Three identical servo motors work a robot's wrist. Design the housing that holds stator and front bearing. Stations are from the mounting face, negative to the rear.

- Mounting: 30 mm bore, 3 mm deep; four M4 screws on a 70 mm circle at 45°, which enter up to 7 mm.
- Width: the motor hangs between lugs 61 mm apart.
- Stator 50 mm across, from -12 to -26, bonded in with 0.06 mm of play; windings stand out 4 mm at each end.
- Front bearing 8 x 19 x 6, from -4 to +2. A strain wave gear pushes the shaft with up to 100 N either way. A 14 mm clip on the shaft, in front of the bearing, goes on from outside.
- Rear shield: seats at -34, enters a 50 mm bore by 2 mm, four M3 screws on the same 70 mm circle.
- An M3 earth screw on one side.
- Closed, dry room; 3,000 a year.

A 60 mm square fits between the lugs, and its corners are where both screw circles lie. So the housing is sawn from square aluminium bar with rounded corners and turned from there. That needs no casting die, and the bar's outside stays as it is apart from anodising.

The bore steps down from the rear. The first step, 50.06 mm, takes the stator and leaves 5 mm of wall on the flats. Next comes 47.5 mm, a shoulder for the stator and 1 mm of end room for the windings. The last is the 19 mm bearing seat.

Thrust comes from both sides, so the bearing is held both ways: by a 1 mm lip in front and a circlip behind, in a groove 20 mm across and 1.1 mm wide. The lip's 16 mm hole lets the shaft's clip through.

The seat reaches forward into the spigot, so the bearing adds little to the 34 mm length. The earth thread enters one flat, off centre, where the wall is thicker.

The model, in build123d:

```python
"""Wrist motor housing."""

import math
from types import SimpleNamespace as Sizes
from build123d import *

LEAD_IN = 0.5
PITCH = {3: 0.5, 4: 0.7, 5: 0.8, 6: 1, 8: 1.25, 10: 1.5, 12: 1.75, 16: 2}
MIDDLE = [(0, 0)]


def circle(d, count, start=0):
    """Spots evenly spaced on a circle."""
    return [(d / 2 * math.cos(math.radians(start + 360 * k / count)), d / 2 * math.sin(math.radians(start + 360 * k / count))) for k in range(count)]


def rear(y, z=0):
    """A face that looks along -y; its own x and y are the housing's x and z."""
    return Plane((0, y, z), x_dir=(1, 0, 0), z_dir=(0, -1, 0))


def top(z):
    return Plane.XY.offset(z)


def under(z):
    return Plane((0, 0, z), x_dir=(1, 0, 0), z_dir=(0, 0, -1))


BOND = 0.06  # play of a bonded seat; an aluminium housing would let a shrunk stator go when hot
SMALL_SQUARE, SMALL_CORNER, SMALL_L, SMALL_SPIGOT, SMALL_SPIGOT_H, SMALL_BOLTS = 60, 9, 34, 30, 3, circle(70, 4, 45)
SMALL_STATOR = Sizes(od=50, ends=4, bore=35, gap=0.6, rotor_bore=26, rim=1.6, slots=18, poles=20, z=-12)
SMALL_FRONT = (8, 19, 6)
BORE_CLIP = Sizes(groove=20, slot=1.1, t=1, width=2.2, lug=4.1, gap=5, hole=2, edge=1.5)  # DIN 472
SMALL_EARTH_FACE, SMALL_EARTH = rear(-SMALL_SQUARE / 2), [(16, -20)]


def outline(points, r=0, inset=0):
    """A polygon with round corners, which may be set in."""
    with BuildSketch() as shape:
        with BuildLine():
            Polyline(*points, close=True)
        make_face()
        if inset:
            offset(amount=-inset, kind=Kind.INTERSECTION)
        if r:
            fillet(shape.vertices(), r)
    face = shape.face()
    return face if face.normal_at().Z > 0 else -face


def oblong(size, r=0, at=(0, 0)):
    (w, h), (x, y) = size, at
    return outline([(x - w / 2, y - h / 2), (x + w / 2, y - h / 2), (x + w / 2, y + h / 2), (x - w / 2, y + h / 2)], r)


def turned(points, face=Plane.XY):
    """A section of (radius, height) turned about the normal of a face."""
    with BuildPart() as round_body:
        with BuildSketch(Plane.XZ) as cut:
            with BuildLine():
                Polyline(*[p[:2] for p in points], close=True)
            make_face()
            for x, y, corner in (p for p in points if len(p) == 3):
                fillet(cut.vertices().sort_by_distance((x, y, 0))[0], corner)
        revolve(axis=Axis.Z)
    return round_body.part.moved(face.location)


def steps(start, *lengths, inside=False, edge=LEAD_IN):
    """The line of a shaft or bore from start through (diameter, end) steps, with its outer corners chamfered."""
    sign, points = -1 if inside else 1, []
    for k, (d, end) in enumerate(lengths):
        low = lengths[k - 1][1] if k else start
        drops = [sign * (d - lengths[i][0]) / 2 if 0 <= i < len(lengths) else 2 * edge for i in (k - 1, k + 1)]
        a, b = (max(0, min(edge, drop / 2, (end - low) / 3)) for drop in drops)
        points += [(d / 2 - sign * a, low), (d / 2, low + a)] if a else [(d / 2, low)]
        points += [(d / 2, end - b), (d / 2 - sign * b, end)] if b else [(d / 2, end)]
    return points


def spindle(outside, inside=None):
    """A turned body between an outer line and a bore's line, or the axis."""
    return turned(outside + (inside[::-1] if inside else [(0, outside[-1][1]), (0, outside[0][1])]))


def place(cutter, face, spots, mode=Mode.SUBTRACT):
    add([cutter.moved(face.location * Pos(*spot)) for spot in spots], mode=mode)


def bore(face, d, depth, spots=MIDDLE, above=0):
    """A flat-bottomed hole, or with depth 0 a round face; above: the stock that stands over the face."""
    place(Solid.make_cylinder(d / 2, depth + above, top(-depth)), face, spots)


def tap(face, spots, m, depth):
    """A blind thread, drilled three pitches deeper."""
    core, deep = (m - PITCH[m]) / 2, depth + 3 * PITCH[m]
    place(turned([(0, 0), (m / 2, 0), (m / 2, -depth), (core, -depth), (core, -deep), (0, -deep - 0.6 * core)]), face, spots)


def back_of(length):
    return Plane((0, 0, -length), x_dir=(-1, 0, 0), z_dir=(0, 0, -1))


SMALL_OUTLINE = ((SMALL_SQUARE, SMALL_SQUARE), SMALL_CORNER)
SMALL_BEARING_END = SMALL_SPIGOT_H - 1
SMALL_BEARING_Z = SMALL_BEARING_END - SMALL_FRONT[2]
BORE_CLIP_Z = SMALL_BEARING_Z - BORE_CLIP.t
SMALL_HOUSING_BORE = steps(-SMALL_L, (SMALL_STATOR.od + BOND, SMALL_STATOR.z), (47.5, BORE_CLIP_Z - BORE_CLIP.edge - 0.5), (SMALL_FRONT[1], SMALL_BEARING_END), (16, SMALL_SPIGOT_H), inside=True, edge=0.4)
SMALL_NOSE = steps(-1, (2 * SMALL_SQUARE, 0), (SMALL_SPIGOT - 0.03, SMALL_SPIGOT_H))[4:]

with BuildPart() as housing:
    extrude(oblong(*SMALL_OUTLINE), amount=-SMALL_L)
    add(spindle(SMALL_NOSE))
    add(spindle(SMALL_HOUSING_BORE), mode=Mode.SUBTRACT)
    bore(under(BORE_CLIP_Z), BORE_CLIP.groove, BORE_CLIP.slot)
    tap(top(0), SMALL_BOLTS, 4, 8)
    tap(back_of(SMALL_L), SMALL_BOLTS, 3, 9)
    tap(SMALL_EARTH_FACE, SMALL_EARTH, 3, 6.5)

result = housing.part
```
